A robot's upper arm is a tube, and this end piece joins it to the shoulder's housing. Distances are along the arm from the housing's end face.

- Housing: 142 outside, with a socket 130 across and 14 deep. Twenty-four M4 countersunk screws enter radially, 6 mm below the face, evenly spaced, the first 7.5° from the dowel. The housing's last 12 mm are turned down to 139 for a rubber band, which covers the screws and stands 0.6 mm past the face.
- A 4 mm dowel enters the socket's floor, 61 mm from the axis, and sets the angle.
- Tube: 114 outside, beginning 27 mm from the face. Its end is bored to 109 for 31 mm. The joint is permanent, and two 5 mm pins, in line with the dowel and opposite, fix its angle 15 mm in.
- Leads need a free way of at least 80 mm.
- Peak load 450 N m, in bending or twist.
- Coolant mist outside; 120 a year.

Both joints are round and share one axis, so it is turned from thick 6061 tube; a bar would mostly become chips.

The spigot is 129.97 across, which centres the arm in its socket. Its wall is 8 mm, deep enough for 24 threaded holes. In bending the most loaded screw sees 4 x 450 / (24 x 0.13) = 580 N. A collar 142 across, starting 1 mm off the housing, continues its outline, and then the outside narrows in a rounded flare to 114 at the tube.

The spigot alone wouldn't keep coolant mist out of the arm: it has 0.015 mm of play all round and no seal, and the band stops 0.4 mm short of the collar. So the 1 mm gap is filled all round with oil-resistant elastic sealant once the screws are in, and wiped flush with the turned-down 139 before the band goes on. The sealant can be cut out again for a repair.

The plug for the tube is 108.8 across and 30 long, leaving 0.1 mm of glue all round. Over about 10,260 mm², a twist of 450 N m is 0.8 MPa in the glue. Bending is harder on it: 450,000 / (π x 54.4² x 30) = 1.6 MPa where it is most loaded, still little for a structural epoxy, which bears about 20. The pins set the angle while it cures.

Inside, the bore tapers from 114 to 101, well over what the leads need. The plug, with its pin holes, is the weakest section: 450,000 / 30,600 = 15 MPa.

CAD program (build123d, mm):

```python
"""Upper arm root."""

import math
from types import SimpleNamespace as Sizes
from build123d import *

CLOSE = 0.03
REAM_STOCK = 0.2
SEAM_GAP = 1  # filled with elastic sealant before the band goes on
SEAM_L = Sizes(name="Large", d=142, rebate=139, width=12, row=6, spigot=130, depth=14, bore=114, screw=4, length=12, count=24, dowel=4)
DOWEL_IN = 6
UPPER_D = 114
BOND, BOND_WALL, BOND_PLAY, PLUG_WALL, BOND_PIN = 30, 2.5, 0.2, 4, (5, 10)  # the end pieces are bonded into the tubes' bored ends, and clocked by two flush pins each
ROOT_NECK = 27
UNDER = (Align.CENTER, Align.CENTER, Align.MAX)


def broken(corners):
    """A closed half section of (diameter, z) corners as (diameter, z, arc radius); a third number chamfers the corner, a negative one rounds it."""
    points, out = [Vector(c[0] / 2, c[1]) for c in corners], []
    for k, (d, z, *size) in enumerate(corners):
        if not size:
            out.append((d, z, 0))
            continue
        back, ahead = ((points[n % len(points)] - points[k]).normalized() for n in (k - 1, k + 1))
        leg = size[0] if size[0] > 0 else -size[0] / math.tan(math.radians(back.get_angle(ahead) / 2))
        start, end = points[k] + back * leg, points[k] + ahead * leg
        out += [(2 * start.X, start.Y, 0), (2 * end.X, end.Y, 0 if size[0] > 0 else math.copysign(size[0], back.cross(ahead).Z))]
    return out


def half_section(corners, plane=Plane.XZ):
    """The sketch that is revolved into a round piece."""
    points = broken(corners)
    with BuildSketch(plane) as sketch:
        with BuildLine():
            for (d0, z0, _), (d1, z1, radius) in zip(points[-1:] + points, points):
                if radius:
                    RadiusArc((d0 / 2, z0), (d1 / 2, z1), radius)
                elif math.hypot(d1 - d0, z1 - z0) > 1e-6:
                    Line((d0 / 2, z0), (d1 / 2, z1))
        make_face()
    return sketch.sketch


def drilled(d, depth):
    Cylinder(d / 2, depth, align=UNDER, mode=Mode.SUBTRACT)


def reamed(d, depth):
    drilled(d, depth)
    drilled(d - REAM_STOCK, depth + 1)


def facing_down(z):
    return Location((0, 0, z), (180, 0, 0))


def seam_screws(seam, d):
    """Where the radial screws pass that diameter; the socket's end face is z = 0, and it opens toward +z."""
    return [Rot(0, 0, (k + 0.5) * 360 / seam.count) * Location((d / 2, 0, -seam.row), (0, 90, 0)) for k in range(seam.count)]


def seam_dowel(seam):
    return Pos((seam.spigot + seam.bore) / 4, 0, -seam.depth)


def spigot_holes(seam):
    with Locations(seam_screws(seam, seam.spigot)):
        drilled(seam.screw, (seam.spigot - seam.bore) / 2 + 0.5)
    with Locations(seam_dowel(seam) * facing_down(0)):
        reamed(seam.dowel, DOWEL_IN + 0.5)


def plug_d(tube):
    return tube - 2 * BOND_WALL - BOND_PLAY


def bond_pins(d, start):
    """Where the two pins of a bond that begins at that height pass that diameter."""
    return [Rot(0, 0, turn) * Location((d / 2, 0, start + BOND / 2), (0, 90, 0)) for turn in (0, 180)]


def link_end_section(seam, tube, neck):
    """A spigot for the seam at one end and one for the tube at the other."""
    plug, end = plug_d(tube), neck + BOND
    bore = round(plug - 2 * PLUG_WALL)
    flare = [(seam.d, 6, -4), (tube, neck - 8, -14)] if seam.d > tube + 10 else [(seam.d, 3), (tube, neck - 2)]
    return [(seam.bore, -seam.depth, 0.3), (seam.spigot - CLOSE, -seam.depth, 0.5), (seam.spigot - CLOSE, SEAM_GAP), (seam.d, SEAM_GAP, 0.3), *flare, (tube, neck),
            (plug, neck), (plug, end, 0.8), (bore, end, 0.5), (bore, neck - 6), (seam.bore, 0)]


seam = SEAM_L
tube = UPPER_D
neck = ROOT_NECK

with BuildPart() as part:
    revolve(half_section(link_end_section(seam, tube, neck)), Axis.Z)
    spigot_holes(seam)
    with Locations(bond_pins(tube, neck)):
        drilled(BOND_PIN[0], BOND_PIN[1])

result = part.part
```
